Four legs join a spray drone's frame to its two skids. Each leans inward by 18.5 degrees, and the tank hangs between them.

Positions run up the leg from the skid's axis:

- Skid joint: an 18 mm socket with its stop at 9.5 mm. Two pegs, 6.7 mm at the base and 1.8 mm long, enter at 22.5 mm in the plane of the lean.
- Rail joint: an 18 mm clamp round the leg at 192 mm, with two 3.7 mm pegs in the same plane. The rail is braced sideways.
- Tank clamp: 18 mm bore, at 341 mm; about 40 N, averaged over the four legs, hangs 42 mm inward of the axis.
- Frame socket: 18.1 mm bore, its stop at 470 mm; an M3 bolt crosses the leg at 455 mm, square to the pegs.
- A hard landing puts 400 N, upright, into the foot.
- Mud, drift, rinsing; 1,200 a year.

The joints fix an 18 mm outside and a length of 460.5 mm. Wall and alloy are left to choose, and the hard landing decides them.

Since the leg leans, the 400 N at its foot acts 61 mm to the side of the rail joint: 24 N m. The pegs there need holes, and these lie in the plane of the lean, just where bending is greatest. With a 15 mm bore and a 4 mm hole through both walls, the section modulus is about 206 mm³, so the stress is about 118 MPa. At the hole's edge it is two to three times that, up to 355 MPa. 6061 yields near 275; 7075-T6 yields near 500, so I take 7075 and keep the wall at 1.5 mm.

The tube is sawn, drilled and anodised. The lowest hole is 7 mm, for the stout pegs that keep the leg in its joint, 13 mm from the end. A 3.4 mm hole near the top takes the bolt.

The model, in CadQuery:

```python
"""Leg. z runs up it from its lower end, which lies 9.5 mm up the leg from the skid's axis; x lies in the plane of the lean."""

import math
import cadquery as cq

CLEAR = {3: 3.4, 4: 4.5, 5: 5.5}
PLATE_T = 3.04
DECK_Z = 475  # top of the lower plate
LEG_D = 18
LEG_BORE = 15
LEG_SPLAY = 18.5
SKID_Z = 13
RAIL_Z = 195
TEE_PEG_HOLE = 4
END_PEG_HOLE = 7
TUBE_STANDOFF = 9.5  # from the skid's axis to the leg's lower end
END_PEG = 13  # from that end to its peg
LEG_SOCKET_SEAT = -14
LEG_BOLT = -29
LEG_RUN = (DECK_Z - PLATE_T - SKID_Z) / math.cos(math.radians(LEG_SPLAY))
LEG_L = LEG_RUN + LEG_SOCKET_SEAT - TUBE_STANDOFF
LEG_BOLT_Z = LEG_L + LEG_BOLT - LEG_SOCKET_SEAT
LEG_PEG_Z = (RAIL_Z - SKID_Z) / math.cos(math.radians(LEG_SPLAY)) - TUBE_STANDOFF

LEG_CROSS_HOLES = [(END_PEG, 0, END_PEG_HOLE), (LEG_PEG_Z, 0, TEE_PEG_HOLE), (LEG_BOLT_Z, 90, CLEAR[3])]

tube = cq.Workplane("XY").circle(LEG_D / 2).circle(LEG_BORE / 2).extrude(LEG_L)
for z, heading, d in LEG_CROSS_HOLES:
    rod = cq.Workplane("YZ").center(0, z).circle(d / 2).extrude(LEG_D, both=True)
    tube = tube.cut(rod.rotate((0, 0, 0), (0, 0, 1), heading))

result = tube
```
